This part carries the work or chuck; a worm gear turns it on a housing. Sizes in mm, depths from the housing's flat rim, 41 above the machine.
- Rim: support out to radius 41, round a 64 H7 register 7 deep.
- Worm wheel: bore 18, pressed on, 5.5 to 16.5 down. The worm's sleeve passes 5.75 down.
- Bearing: bore 15, 20.5 to 27.5 down. A washer with a 1 long spigot in that bore and an M5 screw draw the table down with 250 N; a second, from above, locks it.
- Side lock: 2.9 wide face, 4 down.
- Top: 8 wide slots for M6 T-nuts (12 square, 3 thick); a chuck plate with an 8 pilot, 6 long, and four bolts at radius 19.
- At least 70 across, face at most 60 above the machine, angles marked.
- Tipping 9.4 N m flat, 12.3 upright; 3 N m twist; chips, oil.
- 1,500 a year.

Tipping sets the diameter. Resting on the rim out to 40 mm, the flat table needs 9.4 / 0.04 = 235 of the 250 N; 70 mm across would take 269 N. Upright it needs 307 N: missed, so heavy work needs lighter cuts.

Table and spindle are one piece of C45, turned, with milled slots; the seats, step and underside are ground.

- The disc is 13.5 mm thick, putting its face 54.5 mm up.
- A 63.97 mm step centres it with 0.03 mm of play. It is 5.5 mm deep: enough for the lock's whole face, and 0.25 mm clear of the sleeve.
- The wheel's seat is 18.05 mm, for a press fit.
- The 15 mm spindle stops 0.5 mm short of the washer's spigot, to allow for wear.
- Four T-slots open at the rim, so nuts slide in. Their 13 x 4.5 mm room clears the nuts under a 5 mm lip.
- Lines round the edge mark every 5 degrees.

CAD program (CadQuery, mm):

```python
"""Table. Heights run up from the machine; the housing's rim is at TOP, so a depth in the brief is TOP - z."""

from math import radians, tan
import cadquery as cq

CLOSE = 0.03
BREAK = 0.3
TICK_DEEP = 0.2  # 60 degree vee lines on the round faces
TOP = 41
BOSS_TOP = 24
STEP_D = 64
BEARING_D = 15
BEARING_Z = 13.5
WHEEL_BORE = 18
WHEEL_GRIP = 0.05
TABLE_D, TABLE_TOP = 80, 54.5
STEP_Z = 35.5  # just over the worm's sleeve
TABLE_TICKS = (3.4, 2)
TEE_W, TEE_LIP, TEE_ROOM, TEE_DEEP, TEE_FROM = 8, 5, 13, 9.5, 13
RINGS, RING_DEEP = (15, 20, 25, 30, 35), 0.3
PILOT_D = 8
PILOT_HOLE = 10
SPINDLE_END = BEARING_Z + 1.5
SPINDLE_SHOULDER = BOSS_TOP
SPINDLE_THREAD = 14.5
KEEPER_HOLE = 5.5


def rod(d, z0, z1):
    return cq.Workplane("XY", origin=(0, 0, z0)).circle(d / 2).extrude(z1 - z0)


def ticks(d, count, z, length, start=0):
    # the negative radius turns a corner of each triangle towards the axis
    return (
        cq.Workplane("XY", origin=(0, 0, z))
        .polarArray(-d / 2, start, 360, count)
        .polygon(3, 2 * TICK_DEEP)
        .extrude(length)
    )


table = (
    rod(TABLE_D, TOP, TABLE_TOP).edges(">Z").chamfer(BREAK)
    .union(rod(STEP_D - CLOSE, STEP_Z, TOP))
    .union(rod(WHEEL_BORE + WHEEL_GRIP, SPINDLE_SHOULDER, STEP_Z).edges("<Z").chamfer(BREAK))
    .union(rod(BEARING_D, SPINDLE_END, SPINDLE_SHOULDER).edges("<Z").chamfer(BREAK))
)

# pilot hole with a 140 degree point, clearance for the locking screw, and the M5 thread for both screws, drawn plain
pilot_z = TABLE_TOP - PILOT_HOLE
keeper_z = SPINDLE_END + SPINDLE_THREAD
bore = (
    cq.Workplane("XZ")
    .polyline([
        (0, SPINDLE_END),
        (5 / 2, SPINDLE_END),
        (5 / 2, keeper_z),
        (KEEPER_HOLE / 2, keeper_z),
        (KEEPER_HOLE / 2, pilot_z - (PILOT_D - KEEPER_HOLE) / 2 / tan(radians(140 / 2))),
        (PILOT_D / 2, pilot_z),
        (PILOT_D / 2, TABLE_TOP),
        (0, TABLE_TOP),
    ])
    .close()
    .revolve(360, (0, 0, 0), (0, 1, 0))
)
table = table.cut(bore)

rings = (
    cq.Workplane("XZ")
    .pushPoints([(r, TABLE_TOP) for r in RINGS])
    .polygon(4, 2 * RING_DEEP)
    .revolve(360, (0, 0, 0), (0, 1, 0))
)
table = table.cut(rings)

for width, high in (TEE_W, TEE_DEEP), (TEE_ROOM, TEE_DEEP - TEE_LIP):
    slots = (
        cq.Workplane("XY", origin=(0, 0, TABLE_TOP - TEE_DEEP))
        .polarArray(TABLE_D / 2, 0, 360, 4)
        .slot2D(TABLE_D - 2 * TEE_FROM + width, width)
        .extrude(high)
    )
    table = table.cut(slots)

# long lines every 10 degrees, short ones halfway between
table = table.cut(ticks(TABLE_D, 36, TOP, TABLE_TICKS[0]))
table = table.cut(ticks(TABLE_D, 36, TOP, TABLE_TICKS[1], start=5))

result = table
```
